Each of our 24 V motors, 50,000 a year, needs the body of its rotor that leads the magnets' flux through five coils of 72 turns in 0.3 mm wire, each spanning two fifths of a turn and laid by a flyer. It turns between two magnets, 34 mm long and 135 degrees wide, with a 23.8 mm bore and 0.305 mWb a pole, at an air gap of 0.3 to 0.5 mm; its shaft is ground to 3.175 mm and has, from 3 to 31 mm behind the magnets' front ends, a 3.3 mm knurl with crests of 3.4 mm. It runs at 6,200 rpm, bears 0.32 N m at stall and works in a closed, dry case in rooms at 0 to 40 °C. A nylon insulator, 1 mm thick, covers each end of the body and stands 0.25 mm out over the slots, to hold the wire off the edges.

The iron's flux reverses about 200 times a second, so the body is a stack of sixty 0.5 mm sheets of M400-50A, stamped and interlocked in the die. It is 30 mm long and 23 mm across, which leaves 0.4 mm to the magnets.

Five coils, each over two fifths of a turn, ask for five teeth, two in each coil. A magnet covers 135 / 72 = 1.9 of them, so a 3.6 mm tooth carries 0.163 mWb / (3.6 × 30 mm²) = 1.5 T. The 8.6 mm hub reaches about 1.9 T, close to saturation; a thicker one would take room from the wire. Each slot has about 32 mm², of which the insulators' 0.25 mm edges leave about 27 mm² for 144 wires, or 10 mm² of copper.

The shoes, 1.3 mm thick, spread the teeth toward the magnets and keep the wire in. Mouths of 2 mm let the flyer lay it. The slots are coated with epoxy as insulation; at the ends, the nylon insulators keep the wire off the iron.

The 3.29 mm bore passes the ground shaft freely, then the knurl's crests bite. The core covers the knurl by 1 mm at each end.

The part in build123d (millimetres):

```python
"""Core. Its front end is at z = 0, 2 mm behind the magnets' front ends."""

from math import cos, radians, sin
from build123d import *

CORE_BORE = 3.29
POLES = 5
CORE_D = 23
CORE_L = 30
CORE_HUB_D, TOOTH_W, SHOE_D, SLOT_MOUTH = 8.6, 3.6, 20.4, 2


def polar(r, angle):
    return r * cos(radians(angle)), r * sin(radians(angle))


def sector(inner_r, outer_r, angle, gap=0):
    """Part of an annulus about +x; its sides stand back by half the gap."""
    apex = gap / 2 / sin(radians(angle / 2))
    x, y = polar(4 * outer_r, angle / 2)
    with BuildSketch() as section:
        Circle(outer_r)
        Circle(inner_r, mode=Mode.SUBTRACT)
        Polygon((apex, 0), (apex + x, -y), (apex + x, y), align=None, mode=Mode.INTERSECT)
    return section.sketch


def lamination(proud=0):
    """Five T-shaped teeth; 'proud' widens the metal into the slots."""
    slot = sector(CORE_HUB_D / 2 + proud, SHOE_D / 2 - proud, 360 / POLES, TOOTH_W + 2 * proud)
    with BuildSketch() as section:
        Circle(CORE_D / 2 - proud)
        with PolarLocations(0, POLES, 180 / POLES):
            add(slot, mode=Mode.SUBTRACT)
        with PolarLocations(SHOE_D / 2, POLES, 180 / POLES):
            Rectangle(CORE_D - SHOE_D + 1, SLOT_MOUTH, mode=Mode.SUBTRACT)
    return section.sketch


with BuildPart() as core:
    extrude(lamination(), amount=CORE_L)
    Hole(CORE_BORE / 2)

result = core.part
```
